- Lies between a 3.3 kg battery pack and the floor of its tray in a drone. It keeps the pack from rubbing and sliding.
- Datum: the pack's rear face, y forward; x from the centre line.
- Pack: 88 mm wide, 200 to 204 long, 100 high, held down by two straps 1.4 mm thick.
- Tray floor: 94 mm between its side walls, narrowing from y = 178 on. It has two openings, x ±31, at y 10 to 85 and 95 to 170.
- The tray passes a mouth that leaves 108.5 mm above its floor.
- Load: twice the pack's weight in level flight, 65 N.
- Warm pack, damp air. 50 a year.

A flat floor and a flat pack call for a flat sheet. I cut it from 2 mm EPDM, which grips the pack's wrapper, and glue it to the tray. Pack, pad and strap then stand 103.4 mm high, 5 mm below the top of the mouth.

The pad is 84 mm wide, 2 mm inside the pack's edge on each side. It runs from y = 2 to 178, where the floor begins to narrow.

Its two windows match those in the floor, so no rubber hangs over an opening, and air reaches the pack's underside. About 5,600 mm² remain. At 65 N the pressure is 0.012 MPa, which hardly compresses the rubber, so the straps stay tight.

CAD program (CadQuery, mm):

```python
"""Battery pad.

Here y counts from the drone's tail outlet, so the pack's rear face lies at y = 668. The tray's floor is at z = 0.
"""

import cadquery as cq

TRAY_Y = (604, 846)
BATTERY = (88, 200, 100)
BATTERY_Y = 668
BATTERY_PAD_T = 2


def window(x, y, radius):
    """A rounded rectangle between the given limits, as thick as the pad."""
    return (
        cq.Workplane("XY")
        .center(sum(x) / 2, sum(y) / 2)
        .rect(abs(x[1] - x[0]), abs(y[1] - y[0]))
        .extrude(BATTERY_PAD_T)
        .edges("|Z")
        .fillet(radius)
    )


PAD_Y = (BATTERY_Y + 2, TRAY_Y[1])


def pad_windows():
    """Two openings in the battery's pad, and in the floor under it."""
    rear, middle, front = PAD_Y[0], sum(PAD_Y) / 2, PAD_Y[1]
    return [window((-31, 31), y, 10) for y in ((rear + 8, middle - 5), (middle + 5, front - 8))]


pad = window((2 - BATTERY[0] / 2, BATTERY[0] / 2 - 2), PAD_Y, 4)
for opening in pad_windows():
    pad = pad.cut(opening)

result = pad
```
